The front of our gripper has an opening in the middle that lets dust into the greased mechanism. It needs a cover, 800 a year.

Depths run from the front face into the body. The cover sits in a round recess 28.2 mm across and 1 mm deep, with a 12 mm hole in its floor and three 8 mm slots running outward from it. Between the slots, three guideways for the wedge widen the hole to 8.8 from the centre. Behind it, sliding jaws pass at a depth of 1.3 and a wedge comes forward to 1.6, so nothing may reach them. In front there is plenty of room, but steel workpieces will knock against the cover now and then. It carries no other load. A fitter removes it only at an overhaul and then fits a new one.

A flat, plain disc is enough, and cheap enough to throw away at each overhaul. It is laser-cut from brushed 304 sheet, which needs no coating that a knock could chip, and tumbled to take off the burr.

At 28.0 mm it drops into the 28.2 recess with 0.1 a side. It lies on the recess floor, so its back is at a depth of 1.0: 0.3 clear of the jaws and 0.6 clear of the wedge. Nothing projects from that side.

The sheet is 1.5 thick. It therefore stands 0.5 proud, and a workpiece that comes up too far meets steel before it meets the aluminium rim. There are no holes, so the cover stays closed, and it is bonded to what is left of the floor between the slots.

The part in FreeCAD (millimetres):

```python
"""Face disc: z = 0 is its front, 0.5 in front of the body's front face, and z runs into the body."""

import FreeCAD as App
import Part
from FreeCAD import Vector

RECESS_D = 28.2
DISC_D, DISC_T = RECESS_D - 0.2, 1.5

disc = Part.makeCylinder(DISC_D / 2, DISC_T)

result = disc
Part.show(result)
```
